- A side wall of an electrical cabinet under a laboratory bench. It carries the mains isolator and lets the cooling air out.
- Datum: the cabinet's lower outer edge, at the steel panel that forms its back. The door closes it 230 mm in front of the panel.
- Floor and roof are of 1.2 mm sheet, their outer faces 520 mm apart. Both have lips 20 mm high along panel and door.
- The isolator has an M22 neck. Its axis is 290 mm up and 150 mm from the panel.
- One M4 door screw comes in at mid-height, 11 mm inside the wall's outer face.
- A 92 mm fan blows in low on the opposite side.
- Mains inside: no finger may enter.
- The handle is turned by hand.
- 40 a year.

The wall must join the panel behind and take the door in front, so it is a channel: 1.2 mm galvanised sheet, 230 mm deep, with a 20 mm lip along each edge. One lip is spot-welded to the panel. The other has a 5.4 mm hole for a clinch nut, since 1.2 mm is too thin for an M4 thread. Zinc keeps the welded joint conductive for earthing, without paint.

The room between floor and roof is 520 - 2 x 1.2 = 517.6 mm. A web of that length has no play and binds if any of the three is slightly off, so this one is 516.6 mm long, 0.5 mm less at each end. The lips are only 479 mm long and so clear the lips of those two.

Air enters low on the far side, so it leaves high on this one and sweeps the whole cabinet. Eleven slots, 68 x 3.5 mm, are centred 440 mm up. They open about 2,600 mm² and are too narrow for a finger. The isolator has a 22.5 mm hole. If this is plain round, only friction keeps the switch from turning with its handle and twisting its mains leads. So the hole has at its top the key notch usual for 22 mm switches, 3.2 mm wide and 24.1 mm from its floor to the hole's far edge. The isolator must be ordered with a key to match on its neck. That key may be no longer than the sheet's 1.2 mm, so that the handle, which screws on the neck, still meets the wall. All openings are laser-cut in the flat before bending, which needs no tool of its own.

The model, in CadQuery:

```python
"""Cabinet switch side.

The origin is at mid-height, 260 mm above the cabinet's lower edge, where the wall's outer face meets the panel.
x points up, y from the panel to the door, z into the cabinet.
"""

import cadquery as cq

BOX_HALF = 260
BOX_D = 230
BOX_T = 1.2
BOX_LIP = 20
SIDE_NUTS = [(0, 11)]  # x, z
OUTLET_AT = (180, 125)
ISOLATOR_AT = (30, 150)
STOP_HOLE = 22.5
KEY_W, KEY_ACROSS = 3.2, 24.1  # notch that keeps the isolator from turning: its width, and from its floor to the hole's far edge
CLINCH_HOLE = 5.4

# web and lips have 0.5 of play at each end
WEB_HALF = BOX_HALF - BOX_T - 0.5
LIP_HALF = BOX_HALF - BOX_LIP - 0.5
BEND = 2 * BOX_T  # outside radius

# A channel with its outside on z = 0: one lip is spot-welded to the panel, the other takes the door.
channel = (
    cq.Workplane("YZ")
    .moveTo(0, BOX_LIP)
    .lineTo(0, BEND)
    .tangentArcPoint((BEND, 0), relative=False)
    .lineTo(BOX_D - BEND, 0)
    .tangentArcPoint((BOX_D, BEND), relative=False)
    .lineTo(BOX_D, BOX_LIP)
    .lineTo(BOX_D - BOX_T, BOX_LIP)
    .lineTo(BOX_D - BOX_T, BEND)
    .tangentArcPoint((BOX_D - BEND, BOX_T), relative=False)
    .lineTo(BEND, BOX_T)
    .tangentArcPoint((BOX_T, BEND), relative=False)
    .lineTo(BOX_T, BOX_LIP)
    .close()
    .extrude(LIP_HALF, both=True)
)
web = (
    cq.Workplane("XY")
    .box(2 * WEB_HALF, BOX_D - 2 * BEND, BOX_T, centered=(True, False, False))
    .translate((0, BEND, 0))
)

nut_holes = (
    cq.Workplane("XZ", origin=(0, BOX_D, 0))
    .pushPoints(SIDE_NUTS)
    .circle(CLINCH_HOLE / 2)
    .extrude(BOX_T)
)
vent = (
    cq.Workplane("XY")
    .pushPoints([(OUTLET_AT[0] + 7 * k, OUTLET_AT[1]) for k in range(-5, 6)])
    .slot2D(68, 3.5, 90)
    .extrude(BOX_T)
)
stop_hole = cq.Workplane("XY").moveTo(*ISOLATOR_AT).circle(STOP_HOLE / 2).extrude(BOX_T)
key = (
    cq.Workplane("XY")
    .box(KEY_ACROSS - STOP_HOLE / 2, KEY_W, BOX_T, centered=(False, True, False))
    .translate((*ISOLATOR_AT, 0))
)

result = channel.union(web).cut(nut_holes).cut(vent).cut(stop_hole).cut(key)
```
